- Seat for one of two linear guide rails on which a machine's mast slides 80 mm toward a wall.
- Rail: size 20, 20 mm wide and 380 mm long, with seven holes at 60 mm pitch. Its M5 x 16 screws reach 7 mm below the rail.
- Datum: the rail's middle, y forward. Under it lies a 4 mm deck sheet, which ends at y = 112; the rail runs on to y = 190.
- The rail's underside must stand 10 mm above the deck, and both rails must lie in one plane.
- Load: up to 1.2 kN down from the front guide block, whose middle reaches y = 150, beyond the deck.
- 600 a year.

A 4 mm sheet is neither flat enough for a guide rail nor thick enough for 7 mm of thread. A solid bar gives both. It is sawn from 30 x 12 mm S235 flat to the rail's own 380 mm, and welded to the deck. Both bars are then milled to one plane, 10 mm above the deck, in one set-up and tapped M5 through, so weld distortion does not reach the rails.

The 30 mm width leaves 5 mm beside the rail on each side.

The last 78 mm stand free of the deck, and there the bar works as a bracket. The block presses 38 mm beyond the support: 1,200 N x 38 mm = 46 N m. Across a screw hole the bar has 25 x 10² / 6 = 417 mm³, so the stress is 109 MPa even if the steel rail on top gives no help.

CAD program (build123d, mm):

```python
"""Rail bar."""

from build123d import *

RAIL_PITCH = 60
FEED_RAIL_LENGTH = 380
FEED_RAIL_HOLES = 7
RAIL_BAR_W, RAIL_BAR_T = 30, 10
PX = (1, 0, 0)
PY = (0, 1, 0)
PZ = (0, 0, 1)
CUT = Mode.SUBTRACT


def facing(at, way, across=None):
    """A place whose z points along way and whose x points along across."""
    return Plane(at, across or (PY if abs(way[0]) > 0.9 else PZ if way[0] else PX), way).location


def barrel(d, z0, z1, mode=Mode.ADD):
    with Locations((0, 0, (z0 + z1) / 2)):
        Cylinder(d / 2, abs(z1 - z0), mode=mode)


def holes(points, way, d, depth):
    """Holes in the face that looks along way."""
    with Locations(*[facing(p, way) for p in points]):
        barrel(d, 0, -depth, CUT)


def along(pitch, count):
    return [pitch * (k - (count - 1) / 2) for k in range(count)]


with BuildPart() as bar:
    with BuildSketch():
        Rectangle(RAIL_BAR_W, FEED_RAIL_LENGTH)
    extrude(amount=RAIL_BAR_T)
    holes([(0, y, RAIL_BAR_T) for y in along(RAIL_PITCH, FEED_RAIL_HOLES)], PZ, 5, RAIL_BAR_T)

result = bar.part
```
